- Protects the right flank of a robot's plastic body from trolleys and door frames.
- Datum: the rear end of the free strip on the flat, upright body side; heights from the line of the body's threads.
- Free strip: 440 mm long. A wheel cover ends just behind it. The edge of a cut-out runs 17 mm below the threads' line, and a sunk panel begins 65 mm above.
- Threads in the body: M6, 38, 208 and 333 mm from the datum. Screws: M6 x 25, with button heads 3.3 mm high. Washers: 12 mm across, 1.6 mm thick.
- It may stand out 15 mm at most.
- Scrapes and light knocks; splashes and detergent.
- One a machine, 300 a year.

The rail has one section along its whole length, so it is sawn from an extruded PVC profile, drilled and counterbored. PVC stands detergent and scrapes, and a worn rail is cheap to replace.

- At 32 mm high it fills the strip down to 1 mm above the cut-out's edge.
- It stands out 9 mm, within the 15 mm, which takes the rubbing before the body does. On plain holes the screw heads would reach 9 + 1.6 + 3.3 = 13.9 mm, 4.9 mm proud of the rail, so trolleys and door frames would strike them first. So each hole has a counterbore 14 mm wide and 6 mm deep; washer and head lie in it on 3 mm of PVC, 1.1 mm below the face. A rail that has worn down to the heads is due for replacement.
- The counterbores need M6 x 20 screws in place of the M6 x 25, which is asked of the body's designer. They reach 20 - 3 - 1.6 = 15.4 mm into the body, whose threads lie 9 to 16 mm deep. M6 x 25 would reach 20.4 mm, and the robot's frame stands 20 mm in behind the two rear threads.
- The outer face is flat for 18 mm, from 12 mm below the middle to 6 mm above. The counterbores reach 7 mm up, so they cut 1 mm into the slope above it, where they are still 5.3 mm deep.
- Above the flat the section slopes back to 2 mm, so that water runs off and nothing catches on a ledge. The lower edge has a small bevel.
- It is 368 mm long, with three counterbored 6.6 mm holes over the body's threads.

The part in CadQuery (millimetres):

```python
"""Right rub rail. x runs forward, and the brief's datum lies at x = 192; the body's side is y = 0, with the rail toward -y; z = 0 is the line of the threads."""

import cadquery as cq

CLEAR = {3: 3.4, 4: 4.5, 5: 5.5, 6: 6.6, 8: 9, 10: 11}  # clearance holes, ISO 273 medium
RUB_X = (192, 560)
RUB_HOLES = (230, 400, 525)
RUB_SINK = (14, 6)  # counterbores, width and depth: washers and heads of the M6 x 20 screws lie below the rubbing face
RUB_SECTION = [(0, -16), (7, -16), (9, -12), (9, 6), (2, 16), (0, 16)]  # outward, up


def make_rub_rail(side):
    rubbing_face = cq.Plane(origin=(0, side * RUB_SECTION[2][0], 0), xDir=(1, 0, 0), normal=(0, side, 0))
    return (
        cq.Workplane("YZ", origin=(RUB_X[0], 0, 0))
        .polyline([(side * y, z) for y, z in RUB_SECTION])
        .close()
        .extrude(RUB_X[1] - RUB_X[0])
        .copyWorkplane(cq.Workplane(rubbing_face))
        .pushPoints([(x, 0) for x in RUB_HOLES])
        .cboreHole(CLEAR[6], *RUB_SINK)
    )


result = make_rub_rail(-1)
```
